Left wall of a small tracked robot's welded hull, 3 a year. X runs forward from the robot's middle, Z up from the ground. "Outboard" starts at the wall's inner face.

- Cross sheets: rear x −525; floor underside z 72; nose wall x 450; nose front x 565, z 225 to 282.
- Belly plate, screwed on under the floor: x −518 to 61, its edge 2 mm inboard of the wall.
- Drive at (−445, 150): 75 mm spigot, six M8 screws on a 95 mm circle at 0, 45, 135, 180, 225, 315°. Brings 270 Nm.
- Track frame, 20 mm spigots: (−270, 150), (−118, 98), (−118, 160), (0, 160), (100, 92), (252, 98).
- Deck at z 350: M8 bolts 30 mm outboard, x −420, 110, 215, 425.
- Mudguards: M6, z 329, x −508, −410, 372, 434.
- Air inlet: 190 × 48 at (−50, 220), screws 103 either side.
- Tool access at (520, 245) and (245, 262).
- Track 13 mm outboard, below z 300. Ground clearance 50 mm.

The wall has to join the drive, track frame, deck and cross sheets, so I make it one piece of 5 mm S235, laser-cut and folded once. It welds readily to its neighbours.

The top folds outboard into a flange 48 mm wide, measured from the inner face. It carries the deck and lies above the track. Its 10.5 mm holes take weld nuts.

The six drive screws share the torque: 270 / (6 × 0.0475) = 950 N each. On 8 × 5 mm of hole wall that is 24 MPa.

The lower edge lies at z 66, 6 mm below the floor, and the rear edge 6 mm behind the rear sheet. The rear ledge takes a fillet weld. Under the floor the belly plate leaves only 2 mm beside the wall, too little for a 3 mm fillet, so the floor is welded to the wall from above. Toward the front the plate rises to a narrow nose at z 222 to 282.

The mudguard holes end under 7 mm below the bend, so they are drilled after folding to stay round for clinch nuts. Two 22 mm holes let a key and a socket through. The track runs 8 mm in front of the forward one, so mudguard and track come off before a tool goes in there.

The model, in CadQuery:

```python
"""Left hull side."""

import math
import cadquery as cq

AXLE_Z, REAR_X, FRONT_X = 150, -445, 410
BOSSES = ((-270, 150), (-118, 98), (-118, 160), (0, 160), (100, 92), (252, 98))  # where a beam is bolted to the hull
BOSS_SPIGOT = 20
GUARD_R = 172
GUARD_EAR = GUARD_R + 7  # the screws lie above the shell, where a long key reaches them from outside
FRONT_GUARD = (FRONT_X, 1, ((-38, GUARD_EAR), (24, GUARD_EAR)))  # x, way, screws
REAR_GUARD = (-465, -1, ((-55, GUARD_EAR), (43, GUARD_EAR)))
HULL_IN = 167
HULL_T = 5
HULL_TOP = 350
HULL_FLOOR = 75
HULL_REAR = -525
NOSE_WALL_X, NOSE_X, NOSE_TOP, NOSE_LOW = 450, 565, 282, 225
INLET_AT = (-50, 220)
INLET_CUTOUT = (190, 48)
INLET_SCREWS = 103
GEAR_PCD = 95
HOUSING_SPIGOT = 75
CLINCH_HOLE = 8.7  # for an M6 self-clinching nut
PIVOT = (520, 245)
LIFT_PIN = (245, 262)
HOLD_Y, MAIN_HOLDS, FRONT_HOLDS = 197, (-420, 110), (215, 425)  # bolts through cabinets, deck and hull


def polar(radius, angle, centre=(0, 0)):
    return centre[0] + radius * math.cos(math.radians(angle)), centre[1] + radius * math.sin(math.radians(angle))


def circle_of(count, diameter, start=45, centre=(0, 0)):
    return [polar(diameter / 2, start + k * 360 / count, centre) for k in range(count)]


def inlet_screws(middle=(0, 0)):
    return [(middle[0] + s * INLET_SCREWS, middle[1]) for s in (-1, 1)]


drive = (REAR_X, AXLE_Z)
guards = [(gx + way * x, AXLE_Z + z) for gx, way, screws in (FRONT_GUARD, REAR_GUARD) for x, z in screws]
rear, low, front = HULL_REAR - 6, HULL_FLOOR - 9, NOSE_WALL_X + 6
bend = 2 * HULL_T  # outside radius

# the folded sheet
side = (
    cq.Workplane("YZ", origin=(rear, 0, 0))
    .moveTo(0, low)
    .lineTo(0, HULL_TOP - bend)
    .tangentArcPoint((bend, HULL_TOP), relative=False)
    .lineTo(48, HULL_TOP)
    .lineTo(48, HULL_TOP - HULL_T)
    .lineTo(bend, HULL_TOP - HULL_T)
    .tangentArcPoint((HULL_T, HULL_TOP - bend), relative=False)
    .lineTo(HULL_T, low)
    .close()
    .extrude(NOSE_X - rear)
)

# its outline, seen from the side: x, z, corner radius
corners = (
    (rear, low, 10), (350, low, 40), (425, NOSE_LOW - 3, 30), (NOSE_X, NOSE_LOW - 3, 3), (NOSE_X, NOSE_TOP, 3),
    (front, NOSE_TOP, 3), (front, HULL_TOP + 5, 0), (rear, HULL_TOP + 5, 0),
)
profile = cq.Workplane("XZ", origin=(0, -1, 0)).polyline([(x, z) for x, z, r in corners]).close().extrude(-61)
for x, z, r in corners:
    if r:
        profile = profile.edges("|Y").edges(cq.selectors.NearestToPointSelector((x, 29.5, z))).fillet(r)
side = side.intersect(profile)

for d, places in (
    (HOUSING_SPIGOT + 0.4, [drive]),
    (9, circle_of(4, GEAR_PCD, centre=drive) + circle_of(2, GEAR_PCD, 0, drive)),
    (CLINCH_HOLE, guards),
    (BOSS_SPIGOT + 0.3, BOSSES),
    (4.5, inlet_screws(INLET_AT)),
    (22, (PIVOT, LIFT_PIN)),  # let a key and a socket through
):
    side = side.cut(cq.Workplane("XZ").pushPoints(places).circle(d / 2).extrude(-HULL_T))

side = side.cut(cq.Workplane("XZ").center(*INLET_AT).rect(*INLET_CUTOUT).extrude(-HULL_T).edges("|Y").fillet(3))

# for M8 weld nuts
side = side.cut(
    cq.Workplane("XY", origin=(0, 0, HULL_TOP))
    .pushPoints([(x, HOLD_Y - HULL_IN) for x in MAIN_HOLDS + FRONT_HOLDS])
    .circle(10.5 / 2)
    .extrude(-HULL_T)
)

result = side
```
